At its front, a drone's plastic spray tank hangs on two weighing modules, one on each side. Each side needs a piece to link tank and module, and one design must serve left and right.

Datum, for the left side: on the tank's front face, level with the module's top and directly below the tank's outer thread. The tank's front face is upright at this point and the module's top is level. The tank has two M5 threads, 14 mm up: one at the datum's x, one 13 mm inboard. The module has one M5 thread, 8 mm outboard and 24 mm forward of the tank's face, in a round boss of 16 mm that alone bears the piece. The right side is mirrored. The tank's threads may be out of place by 0.4 mm.

Each side carries 63 N with a full tank, and twice that in a hard pull-up. Spray and wash water reach it. 600 a year.

An upright face and a level one call for an angle, so this is 3 mm 5052 sheet, laser-cut and bent once. It is 39 mm wide, with a 34 mm foot on the module and a 22 mm upright against the tank.

To serve both sides, the hole pattern is symmetrical. The upright has three holes, 13 mm apart, of which each side uses the middle one and its inboard neighbour. The foot has two, 8 mm either side of the middle, and each side uses the outboard one. Two spare holes cost less than a second part number. All are 6 mm, which gives the M5 screws 0.5 mm each way for the tank's spread.

In a hard pull-up the load is 126 N at 24 mm, so 3 N m. It is worst at the row of three holes, which leaves 21 mm of width: 96 MPa, about half of this sheet's yield.

The part in OpenSCAD (millimetres):

```openscad
// Tank lug. One lug fits both sides. The left side's datum is at (0, -90, 530); x points outboard there, -y forward and z up.

$fn = 96;
eps = 0.01;

CELL_X = 157;
CELL_Y = -114;
CELL_TOP = 530;

// the tank's front lugs
CHEEK_Y = -90;
LUG_X = 149;
LUG_Z = 544;
LUG_PITCH = 13;
LUG_T = 3;
LUG_W = 39;
HOLE_D = 6;

function arc(c, r, from, to, steps = $fn / 4) =
    [for (i = [0:steps]) let (a = from + (to - from) * i / steps) c + r * [cos(a), sin(a)]];

// Sheet bent to an inside radius of one thickness, in (y, z).
module folded(t, width) {
    front = CELL_Y - 10;
    top = LUG_Z + 8;
    bend = [CHEEK_Y - 2 * t, CELL_TOP + 2 * t];

    rotate([90, 0, 90])
        linear_extrude(width, center = true)
            polygon(concat(
                [[front, CELL_TOP]],
                arc(bend, 2 * t, -90, 0),
                [[CHEEK_Y, top], [CHEEK_Y - t, top]],
                arc(bend, t, 0, -90),
                [[front, CELL_TOP + t]]
            ));
}

module hole() {
    translate([0, 0, -eps])
        cylinder(d = HOLE_D, h = LUG_T + 2 * eps);
}

difference() {
    folded(LUG_T, LUG_W);

    for (side = [-1, 1])
        translate([side * (CELL_X - LUG_X), CELL_Y, CELL_TOP])
            hole();

    for (k = [-1:1])
        translate([k * LUG_PITCH, CHEEK_Y, LUG_Z])
            rotate([90, 0, 0])
                hole();
}
```
